A towing robot has a wide, low notch at each end for its laser scanner. Beside the scanner one can see, and poke a shoe or a trailing lead, straight into the swivelling casters. Close that off.

Positions are for one quarter of the robot: x from its middle, y toward the nearer end, heights from the floor. The deck's underside is at 100 mm and has M4 threads at x 75 and 165, y 280. The caster swivels at x 168, y 200, and sweeps a circle of about 63 mm radius. The scanner's body reaches x 40. A bumper post stands at x 196, y 268, about 12 mm across. At the rear end a charging contact also hangs under the deck at x 80; its stud, with a 10 mm nut, reaches in to y 278, 69 mm above the floor. The floor needs at least 20 mm of clearance.

Stray light must not bounce back into the scanner. A kick of 100 N at the lower edge should leave no dent. There are four such places on each robot, so 600 pieces a year, and one piece should fit all.

An L of sheet steel is enough: a 75 mm upright leg as the screen and a 20 mm lip under the deck. It is laser cut from 2 mm DC01 and bent once, then powder coated matt black, which keeps reflections down and protects the steel.

The upright's inner face stands at y 266, 3 mm clear of the caster's sweep. Its lower edge is 25 mm above the floor.

The lip points toward the robot's end, so both screws can be reached from below. At the rear the piece goes on before the charging contact, whose stud and nut then stand in a straight key's way to the inner screw. Their 4.5 mm holes are 90 mm apart and 14 mm from the upright's inner face.

The piece is 128 mm long. Centred on its screws it runs from x 56 to 184, which leaves 16 mm to the scanner and about 6 mm to the bumper post. It is symmetric end for end, so one piece serves all four places.

A 100 N kick at the lower edge bends the leg with 100 × 73 / (128 × 4 / 6) = 86 MPa, which is elastic.

The model, in build123d:

```python
"""Notch liner.

The origin is the middle of the piece, at the upright's inner face and the deck's underside: x 120, y 266, height 100 on the robot.
y points toward the robot's end, z up.
"""

from build123d import *

SIDES = (1, -1)
CLEAR = {3: 3.4, 4: 4.5, 5: 5.5, 6: 6.6, 8: 9, 10: 11}  # ISO 273, medium
SPACER_L = 75
THIN = 2
LINER_L = 128
LINER_SCREWS = 90
LINER_LIP = 14


def bent(thickness, *points):
    """The section of a bent sheet about its middle line; the inside radius is one thickness."""
    with BuildSketch() as sketch:
        with BuildLine():
            FilletPolyline(*points, radius=1.5 * thickness)
        trace(line_width=thickness)
    return sketch.sketch


with BuildPart() as part:
    extrude(Plane.YZ * bent(THIN, (THIN / 2, -SPACER_L), (THIN / 2, -THIN / 2), (20, -THIN / 2)), LINER_L / 2, both=True)
    with Locations(*[(k * LINER_SCREWS / 2, LINER_LIP) for k in SIDES]):
        Hole(CLEAR[4] / 2, THIN)

result = part.part
```
